A slide-in battery pack for a toy quadcopter needs its case closed for good, since the owner must not reach the cell. Datum is the case's rim.

- Case: ABS, 29.1 mm wide outside and 27.1 mm inside. The rim runs 67.8 mm along each side, from the nose back to the corners of a raised end wall. Between those corners the wall's face is 68.3 mm from the nose. Two openings break the rim: 7.4 mm in the middle of the nose for the contacts, and 8.4 mm in the right side, from 2.1 mm behind the nose, for the charging socket.
- Inside: a pouch cell, 25 mm wide, with its top 1.1 mm below the rim. It ends 12.7 mm behind the nose. Ahead of it are a circuit board and a socket whose top is 0.1 mm below the rim.
- Outside: the pack slides nose first into a tunnel whose roof is 1.3 mm above the rim. It must find its way in without catching.

Fingers squeeze the pack when they pull it out. 100,000 a year.

There is 1.3 mm between the rim and the tunnel's roof. A flat plate 1 mm thick uses it and leaves 0.3 mm to slide. It is moulded in ABS like the case, so the two can be welded ultrasonically. That closes the pack with no screws near the cell.

A flat underside would spread the welder's energy over the whole width of the rim, and melt late and unevenly. So the lid is moulded with an energy director, and the program draws it so: a ridge on the underside, 0.25 mm high and 0.5 mm wide at its foot, with its crest 0.5 mm in from the edge. It runs along both sides and across the nose, except over the rim's two openings and the last 1 mm before each corner. It melts in the weld and lets the plate down onto the rim.

Two ribs on the underside, 0.9 mm thick and 0.8 mm deep, fit just inside the case's walls and locate the lid for welding. They stand 25.2 mm apart, so they pass either side of the 25 mm cell, and end 0.3 mm above its top. They stop 13 mm behind the nose, clear of the board and its socket.

The plate covers the case's full width. With a straight rear edge it would meet the raised end wall's corners and stop 0.6 mm short of the wall's face. That would leave a slit 27 mm long, through which a pin or a wire can reach the cell's rear end. So the rear edge has a tongue as thick as the plate, 27 mm wide and 0.5 mm long, with its corners rounded to 0.4 mm. It fits between the wall's corners and leaves less than 0.1 mm. At the nose its upper edge slopes down by 0.5 mm over 1.2 mm, which leads the pack under the tunnel's roof.

CAD program (OpenSCAD, mm):

```openscad
// Battery lid, as moulded. Welded to the case's rim; two ribs locate it. z = 0 is the rim once the weld is made, and the nose lies at y = 24.

$fn = 96;
eps = 0.01;

PACK_HALF = 14.55;
PACK_Y = [-45.3, 24];
PACK_WALL = 1;
LID_LEAD = [1.2, 0.5];
CONTACT_HALF = 3.7;         // the rim's openings, at the nose and in the right side
CHARGE_Y = [13.5, 21.9];

rear = PACK_Y[0];
front = PACK_Y[1];
tongue = PACK_HALF - PACK_WALL - 0.05;


// A box between two opposite corners.
module block(x0, x1, y0, y1, z0, z1) {
    translate([x0, y0, z0]) cube([x1 - x0, y1 - y0, z1 - z0]);
}

// A (y, z) profile drawn out along x.
module across(profile, x0 = -60, x1 = 60) {
    translate([x0, 0, 0]) rotate([90, 0, 90]) linear_extrude(x1 - x0) polygon(profile);
}

// An (x, z) profile drawn out along y.
module along(profile, y0, y1) {
    translate([0, y1, 0]) rotate([90, 0, 0]) linear_extrude(y1 - y0) polygon(profile);
}

// Right-hand features and their left-hand twins.
module pair() {
    children();
    mirror([1, 0, 0]) children();
}

module outline() {
    hull() {
        pair() translate([PACK_HALF - 1.4, front - 1.4]) circle(1.4);
        translate([-PACK_HALF, rear + 1.55]) square([2 * PACK_HALF, 1]);
    }
    hull() {
        pair() translate([tongue - 0.4, rear + 1.05 + 0.4]) circle(0.4);
        translate([-tongue, rear + 1.55]) square([2 * tongue, 1]);
    }
}

function ridge(edge) = [
    [edge - 0.75, eps], [edge - 0.75, 0], [edge - 0.5, -0.25],
    [edge - 0.25, 0], [edge - 0.25, eps]
];


union() {
    // the plate, with a tongue that fits between the corners of the case's end wall
    difference() {
        linear_extrude(PACK_WALL) outline();
        across([
            [front - 2 * LID_LEAD[0], PACK_WALL + LID_LEAD[1]],
            [front + LID_LEAD[0], PACK_WALL - 2 * LID_LEAD[1]],
            [front + LID_LEAD[0], 5]
        ]);
    }
    pair() block(tongue - 0.9, tongue, rear + 3, 11, -0.8, eps);

    // the energy director, a ridge that melts in the weld; it leaves out the rim's openings and the plate's corners
    pair() across(ridge(front), CONTACT_HALF, PACK_HALF - 1);
    along(ridge(PACK_HALF), rear + 2.55, CHARGE_Y[0]);
    along(ridge(PACK_HALF), CHARGE_Y[1], front - 1);
    mirror([1, 0, 0]) along(ridge(PACK_HALF), rear + 2.55, front - 1);
}
```
